The swivel housing of our honing machine gets a small label in each lower corner of its front face. You design the blank; a short marking is added later. With 25 machines a year, that makes 50.

The face is flat, painted cast iron, 400 mm wide. Take the centre of the round bearing in it as datum. The face ends 200 mm to each side and 190 mm below that point. The bearing's ring, 370 mm in diameter, stands proud of the face, and the label must lie flat beside it. One blank has to fit both corners.

Oil mist and cleaning cloths reach the label. Nothing pulls on it.

The ring leaves only a small three-sided field in each corner, so the label is a plain rectangle, 46 × 24 mm. With its centre 168 mm to the side and 144 mm below the bearing's centre, it stays 12 mm off the ring and 9 mm inside the face's edge. Being symmetrical, it fits left and right.

It is cut by laser from 1 mm aluminium 5052, which stays bare without rusting, and the housing behind it gives all the support it needs. The corners have a 3 mm radius, and tumbling takes the burrs off the edges before anyone wipes over them.

I glue it on. Screws or pins would take up much of a 24 mm high plate and need holes in the casting; without them the whole face is free for the marking.

The part in CadQuery (millimetres):

```python
"""Corner label. One in each lower corner of the swivel's face; glued instead of riveted.

The origin is the middle of the label's glued back, not the bearing's centre; z points away from the face.
"""

import cadquery as cq

LABEL_T = 1
CORNER_LABEL = (46, 24)

result = (
    cq.Workplane("XY")
    .box(*CORNER_LABEL, LABEL_T, centered=(True, True, False))
    .edges("|Z")
    .fillet(3)
)
```
